A drone's antenna mast has a fold near its foot, which must be locked for flight and freed by hand, without tools. Heights are from the foot's seat, a flat ring 13 mm across.

- The foot's forked stem, 9.92 mm across, rises 9.5 mm. The fold's pivot is at 4.5 mm.
- The mast's neck, threaded M8, runs from 9.6 to 24.5 mm, with a 0.8 mm chamfer at the top. Above it is a 5 mm rod.
- The lock must stay on the mast while it is folded. The folded mast's axis lies 12 mm above a deck, with screw heads 3.9 mm high under it.
- A knock on the antenna brings 4.2 N m to the foot's seat, from any side.
- Dry outdoor use; 300 a year.

A threaded collar over the fold locks it in every direction at once, and all of it is round, so it is turned from 6061 and needs no milling.

The lower half is a skirt of 10 mm bore and 10 mm depth. It covers the whole stem and seats on the foot before the thread's end can touch the stem. Above it are 10.5 mm of M8 thread. Screwed up by 11.5 mm, the skirt is 2 mm clear of the stem, and 2.2 mm of full thread still holds the collar on the neck.

The outside is 14 mm. That gives a 2 mm skirt, which sees 21 MPa from the 4.2 N m, and leaves 1.1 mm over the screw heads when the mast is folded. Toward the top it tapers to 10.5 mm.

The part in build123d (millimetres):

```python
"""Mast collar. Screws down the knuckle until its skirt covers the fork and seats on the foot."""

from build123d import *

FOOT_HUB_H = 7.5
STEM_D = 10
KNUCKLE_D = 8
LOCK_COLLAR_D = 14
LOCK_COLLAR_TOP = 28
LOCK_COLLAR_TAPER = 19
LOCK_COLLAR_TIP = 10.5
SKIRT_DEPTH = 10


def half_section(points, plane=Plane.XZ):
    with BuildSketch(plane) as section:
        Polygon(*points, align=None)
    return section.sketch


r, height = LOCK_COLLAR_D / 2, LOCK_COLLAR_TOP - FOOT_HUB_H
with BuildPart() as collar:
    revolve(half_section([(STEM_D / 2 + 0.3, 0), (r - 0.3, 0), (r, 0.3), (r, LOCK_COLLAR_TAPER - FOOT_HUB_H), (LOCK_COLLAR_TIP / 2, height), (KNUCKLE_D / 2, height),
                          (KNUCKLE_D / 2, SKIRT_DEPTH), (STEM_D / 2, SKIRT_DEPTH), (STEM_D / 2, 0.3)]), Axis.Z)

result = collar.part
```
